Each side wall of our tracked mower is thin sheet, and needs a stiff member along its inner face. We need 600 a year. Lengths run back from the wall's lower front corner, heights from the ground.

The member holds two 25 mm pivot sleeves for the cutting deck's lift, 122 and 446 mm back and 363 up. Two M8 bumper bolts cross it 17 and 73 back, 324 up. An actuator pulls or pushes along the machine with 2,000 N at a pin 355 back and 426 up, on a lug that stands on this member. Posts meet it from below at 220 and 505 back, and bring a twist of 92 N m about its length; allow three times that for shocks. A 40 mm square cross tube joins its front end.

Keep within 44 mm of the wall, below 395 mm, and ahead of the gearbox at 640 back.

The twist decides the section. A closed 80 × 40 × 2 tube sees 92,000 / (2 × 2,964 × 2) = 8 MPa, and 23 MPa in a shock. An open channel of the same size and wall would see over 400 MPa at rest, and yield.

Standing 80 mm high, the tube also takes the actuator's moment: 2,000 N × 78 mm = 156 N m, or about 16 MPa.

It is S235 tube sawn square to 615 mm, which leaves 25 mm to the gearbox. Its top lies at 388 mm, so the actuator swings clear above it and the lug has a flat seat.

The sleeve holes are 25 mm through both walls, so each sleeve is held at two places 40 mm apart. The bumper bolts get 14 mm holes, with room for a welded crush tube round each bolt; tightening can't then fold the 2 mm walls. Nothing else is cut, so the part needs only a saw and a drill.

The part in CadQuery (millimetres):

```python
"""Side rail. x runs back, with the wall's lower front corner at x = -445; the solid's z = 0 is the tube's mid-height, 348 above the ground."""

import cadquery as cq

TUBE, TUBE_WALL, TUBE_R, RAIL_H = 40, 2, 4, 80
RAIL_X = (-445, 170)
RAIL_TOP = 388
CRUSH_TUBE = 14
PIVOT = (-323, 363)
CRANK_SPACING = 324
SLEEVE_D = 25
PIVOTS = (PIVOT, (PIVOT[0] + CRANK_SPACING, PIVOT[1]))
BUMPER_BOLTS = ((-428, 324), (-372, 324))

RAIL_HOLES = [(x, z - RAIL_TOP + RAIL_H / 2, d) for d, places in ((SLEEVE_D, PIVOTS), (CRUSH_TUBE, BUMPER_BOLTS)) for x, z in places]

bore = (
    cq.Workplane("YZ", origin=(RAIL_X[0], 0, 0))
    .rect(TUBE - 2 * TUBE_WALL, RAIL_H - 2 * TUBE_WALL)
    .extrude(RAIL_X[1] - RAIL_X[0])
    .edges("|X")
    .fillet(TUBE_R - TUBE_WALL)
)
rail = (
    cq.Workplane("YZ", origin=(RAIL_X[0], 0, 0))
    .rect(TUBE, RAIL_H)
    .extrude(RAIL_X[1] - RAIL_X[0])
    .edges("|X")
    .fillet(TUBE_R)
    .cut(bore)
)
for x, z, diameter in RAIL_HOLES:
    rail = rail.cut(cq.Workplane("XZ").center(x, z).circle(diameter / 2).extrude(TUBE, both=True))

result = rail
```
